- Bare hands turn a pressure regulator's adjusting screw with this part, one hand or finger at each side.
- Screw: 12 mm thick, upright, with a 5.9 mm cross hole through its axis. The part goes in from one side, must end up central and may not work loose.
- Torque: about 6 N m at the highest setting (estimate). No more than 100 N is allowed at each side, and some users will pull on one side only.
- Room: the wall may be as near as 61 mm behind the screw's axis, and fingers must pass between. Bowls stand 100 mm to the left and right.
- Surroundings: oily workshop air, 5 to 50 °C.
- Quantity: 3,000 a year.

Length sets the hand force. At 76 mm, with the hands 5 mm in from the ends, the arm is 66 mm and each side needs 6,000/66 = 91 N, below the 100 N allowed. Half the bar is 38 mm, which leaves 23 mm to the nearest wall, enough for a finger about 20 mm thick. A 96 mm bar would need only 6,000/86 = 70 N, but it would leave 13 mm, too little for that finger.

The hole limits the thickness to about 6 mm. If someone pulls on one side only, 6 N m takes 6,000/33 = 182 N. That is over the 100 N allowed, so the highest settings need a hand at each side, and the instructions must say so. The bar must still bear such a pull. Just outside the screw it gives 182 × 26/19.7 = 240 MPa, too much for a mild steel that yields at 235 MPa. Quenched and tempered 42CrMo4 has ample reserve.

The bar holds itself. Its arms are 5.85 mm and slide through the 5.9 mm hole, while a 12 mm band in the middle is 5.93 mm and sits tight across the screw's full thickness. Differences of a few hundredths call for cylindrical grinding after the heat treatment. A 1 mm taper at each end of the band leads it in, and the bar's ends are chamfered by 0.6 mm for the hands. Zinc plating protects it.

The model, in OpenSCAD:

```openscad
// Crossbar.

$fn = 96;

SET_THREAD_D = 12;
BAR_D = 6;
BAR_L = 76;  // leaves room for a finger between its end and the wall

BAR_HOLE = BAR_D - 0.1;
// the arms slide through the screw; the band between them is tight
ARM_R = (BAR_HOLE - 0.05) / 2;
BAND_R = (BAR_HOLE + 0.03) / 2;

BAR_HALF = [
    [BAND_R, SET_THREAD_D / 2],
    [ARM_R, SET_THREAD_D / 2 + 1],
    [ARM_R, BAR_L / 2 - 0.6],
    [ARM_R - 0.6, BAR_L / 2]
];
BAR_OUTSIDE = concat(
    [for (i = [len(BAR_HALF) - 1 : -1 : 0]) [BAR_HALF[i][0], -BAR_HALF[i][1]]],
    BAR_HALF
);

// A solid about z from its outside (r, z), closed along the axis.
module turned(outline) {
    rotate_extrude()
        polygon(concat(
            [[0, outline[0][1]]],
            outline,
            [[0, outline[len(outline) - 1][1]]]
        ));
}

turned(BAR_OUTSIDE);
```
